On each side of a rail-hung straw bedding machine, an upright joins the bale box to the cage that carries it, and also holds the straw spreader. Take x toward the tail and z upward from the spreader's M16 bolt, which runs along x at mid-width. Two M16 bolts to the cage run crosswise at x = -20, z = 700 and 1,410. The end of the box wall and an 80 mm high spreader beam, centred on z = 0, meet the upright at x = 50. A bearing flange begins at x = -65. Crosswise there are 65 mm between the head's side plate and the cage post, including about 5 mm for shims. The side plate's rear edge ends at z = 1,610. Each upright hangs 5 kN from the cage bolts, 2.5 kN of it from the spreader, with a forward moment of 0.5 kNm. The barn is damp; 50 are needed a year.

The upright has to take bolts in two directions and give welded plates flat faces, so I choose a rectangular hollow section, 100 x 60 x 3 in S355. Its 60 mm side leaves 5 mm for shims in the 65 mm gap. Its 100 mm side lies along x, where the moment acts: 0.5 kNm on a section modulus of 24 cm³ gives 21 MPa. The direct pull adds about 6 MPa.

It is sawn to 1,650 mm, from 40 mm below the spreader bolt, level with the spreader beam's lower edge, up to the top of the side plate's rear edge. Tightening an M16 bolt would dish 3 mm walls. The three cross-holes are therefore 24.3 mm, to take welded sleeves of 24 mm round the bolts. The two cage holes sit 20 mm off the middle, where the cage needs them.

CAD program (CadQuery, mm):

```python
"""Head upright. Here z = 0 is its lower end, 40 mm below the spreader bolt."""

import cadquery as cq

WELD_PLAY = 0.3  # of a hole that is slid over a tube and welded
TUBE_100x60 = (100, 60, 3)
CRUSH_TUBES = {6: (10, 1.5), 10: (16, 2.5), 16: (24, 3)}  # by bolt, welded through a hollow section and dressed flush
CRUSH_HOLE = {size: tube[0] + WELD_PLAY for size, tube in CRUSH_TUBES.items()}
HEAD_BOLTS = (3140, 3850)
HEAD_BOLT_X = -970
UPRIGHT_X = -950
UPRIGHT_Z = 2400
UPRIGHT_TOP = 4050
SPAR_Z = 2440


def hollow(width, height, wall, length):
    """A cold-formed hollow section."""
    outside = cq.Workplane("XY").rect(width, height).extrude(length).edges("|Z").fillet(2 * wall)
    inside = (
        cq.Workplane("XY")
        .rect(width - 2 * wall, height - 2 * wall)
        .extrude(length)
        .edges("|Z")
        .fillet(wall)
    )
    return outside.cut(inside)


def side_view(x, z):
    """A plane for sketches in the machine's x and z, for a piece whose origin lies at this x and z."""
    return cq.Workplane("XZ", origin=(-x, 0, -z))


def holes(plane, diameter, points, depth=8000):
    """Cutters that reach evenly to both sides."""
    return plane.pushPoints(points).circle(diameter / 2).extrude(depth / 2, both=True)


result = (
    hollow(*TUBE_100x60, UPRIGHT_TOP - UPRIGHT_Z)
    .cut(holes(side_view(UPRIGHT_X, UPRIGHT_Z), CRUSH_HOLE[16], [(HEAD_BOLT_X, z) for z in HEAD_BOLTS]))
    .cut(holes(cq.Workplane("YZ"), CRUSH_HOLE[16], [(0, SPAR_Z - UPRIGHT_Z)]))
)
```
